- Two legs hold up a moulded base that carries three fuse clips and cable lugs, in a steel switch box.
- Datum: box floor z = 0; the base's cross rib x = 0; the leg's -y face y = 0.
- The base's top surface must lie at z = 44.7. Its rib ends take 4.2 mm thread-cutting screws at x = 0, z = 37.7 and 23.7.
- One leg meets the rib with its +y face, the other with its -y face.
- The floor has M5 clearance holes at x = 2 and 16, y = 13.5 for both legs. Screws enter from below.
- At one leg the hole at x = 2 lies under the base's rib, which comes down to z = 16.7, so no spanner reaches it.
- The fuse clips stand 27 mm from the rib. Pushing a fuse in takes up to about 100 N a clip: the blade spreads two legs that flare at 31 degrees and press with 45 N each, and 2 x 45 N x tan(31 + 17 degrees) = 100 N at friction 0.3.
- Each cable lug has an upright M8 screw with a 4 mm socket, tightened to about 11 N m. The base takes this torque, and its rib is 123.4 mm long between the legs.
- Indoors, dry; 3,000 needed yearly.

The base hangs on a single rib, with its fuse clips 27 mm to one side. On one screw a leg it would tip when a fuse is pushed in. Each leg therefore has two 4.5 mm holes, one 14 mm above the other. The moment is 100 N x 27 mm = 2.7 N m. Over 14 mm that is 193 N, shared by two legs.

Tightening a cable lug twists the base with 11 N m. Over the 123.4 mm between the legs that is 90 N along each leg, about 31 mm above the floor, or 2.8 N m on its foot. If the screw farthest from the edge on which the foot tips holds this alone, 22 mm away, it pulls with 127 N. It sits 11 mm out from the upright, so a strip of foot 16 mm wide bends at 84 MPa, and S235 yields at 235 MPa.

With loads this small, plain S235 is enough. The leg is an angle of 2.5 mm sheet, laser cut and bent once, 32 mm long and 44.7 mm high, so its top is level with the base.

The foot is 21.5 mm wide and has two 6.4 mm holes for pressed-in M5 nuts. Captive nuts are needed because one screw comes up under the rib. The nuts fit in the 16.7 mm below the rib.

The floor holes lie on the same side of both legs, so one part fits both places and no mirrored pair has to be kept apart.

The model, in OpenSCAD:

```openscad
// Leg.

$fn = 96;

SHEET = 1.5;
FRAME_T = 2.5;
COPPER = 3.2;
M4_CLEAR = 4.5;
CLINCH_M5 = 6.4;
BACK = 41;
FLOOR = BACK + SHEET;
LEG_SCREWS = [95, 109];
DECK = 88;
LOAD_RIB = 93;
LOAD_SCREWS = [7, 21];
LUG_TANG = 4;
LOAD_DECK = DECK + COPPER - LUG_TANG;
FOOT_HOLE = 13.5;
eps = 0.1;

// Points of an arc about c, from angle a to angle b.
function arc(c, r, a, b, n = $fn / 4) =
    [for (i = [0 : n]) let (w = a + (b - a) * i / n) c + r * [cos(w), sin(w)]];

// The section of the leg, from its outer corner on the floor.
module upright(height, t = FRAME_T) {
    bend = [2 * t, 2 * t];
    foot = FOOT_HOLE + 8;
    polygon(concat(
        arc(bend, 2 * t, 180, 270),
        [[foot, 0], [foot, t]],
        arc(bend, t, 270, 180),
        [[t, height], [0, height]]
    ));
}

difference() {
    translate([-8, 0, 0])
        rotate([90, 0, 90])
            linear_extrude(LEG_SCREWS[1] - LOAD_RIB + 16)
                upright(LOAD_DECK - FLOOR);

    for (x = LEG_SCREWS)
        translate([x - LOAD_RIB, FOOT_HOLE, -eps])
            cylinder(d = CLINCH_M5, h = FRAME_T + 2 * eps);

    for (z = LOAD_SCREWS)
        translate([0, -eps, LOAD_DECK - FLOOR - z])
            rotate([-90, 0, 0])
                cylinder(d = M4_CLEAR, h = FRAME_T + 2 * eps);
}
```
